- Slows the surge of diesel in a long, flat tank while a crane swings the generator set that it belongs to.
- The tank is 870.7 mm wide and 254.7 mm high inside. Its lower corners have 3 mm radii.
- Three of these stand across it, about 540 mm apart. Each compartment holds some 120 litres, or 100 kg.
- The part is put on the tank's floor while the tank is still open. The top sheet is laid on afterwards, can't be fixed from inside, and needs support along the middle.
- One suction pipe, in one compartment, must empty the whole tank to within 24 mm of the floor. Filling is also at one place.
- It always lies in diesel or its vapour.
- Yearly need: 900.

Fuel has to pass slowly when the tank swings, yet drain fully to one compartment. I use a plate with flanges, laser cut and folded from 2.66 mm S235.

It is 816 mm long, so 27 mm stays open at each end, down to the tank's floor. That is the way for the last fuel, because the holes begin 72 mm above the floor. The gaps also clear the tank's corner radii. Four holes of 110 mm let fuel and air through when the tank is filled. Holes and gaps together open about 52,000 of 222,000 mm², or 23%, and the rest stands against the surge.

Both flanges are 30 mm wide. The lower one gives a seat for welding to the floor, and the upper one props the top sheet, which only rests on it. The plate is as high as the tank's inside, 254.7 mm. It stays bare, since diesel keeps rust off and a coat could flake into the filter.

The part in OpenSCAD (millimetres):

```openscad
// Baffle. Flanged plate; fuel passes its ends and its holes.
// z = 0 is the underside of the tank's floor sheet; the part stands on the floor at z = TANK_T.

$fn = 192;

BEND_R = 3;  // inside bend radius
TANK_W = 876;
TANK_H = 260;
TANK_T = 2.66;

half = TANK_W / 2 - 30;
flange = 30;
hole_d = 110;
eps = 0.1;

// Centres of the bends, carried past the open side of the channel.
module bend_core() {
    inset = TANK_T + BEND_R;
    translate([inset, TANK_T + inset])
        square([flange, TANK_H - 2 * (TANK_T + inset)]);
}

// Section of folded sheet, x across the flanges and y up the plate.
module bent() {
    intersection() {
        difference() {
            offset(r = BEND_R + TANK_T) bend_core();
            offset(r = BEND_R) bend_core();
        }
        square([flange, TANK_H]);
    }
}

module holes(diameter, spots) {
    for (y = spots)
        translate([-eps, y, TANK_H / 2])
            rotate([0, 90, 0])
                cylinder(d = diameter, h = TANK_T + 2 * eps);
}

module baffle() {
    difference() {
        rotate([90, 0, 0])
            linear_extrude(height = 2 * half, center = true)
                bent();
        holes(hole_d, [-270, -90, 90, 270]);
    }
}

baffle();
```
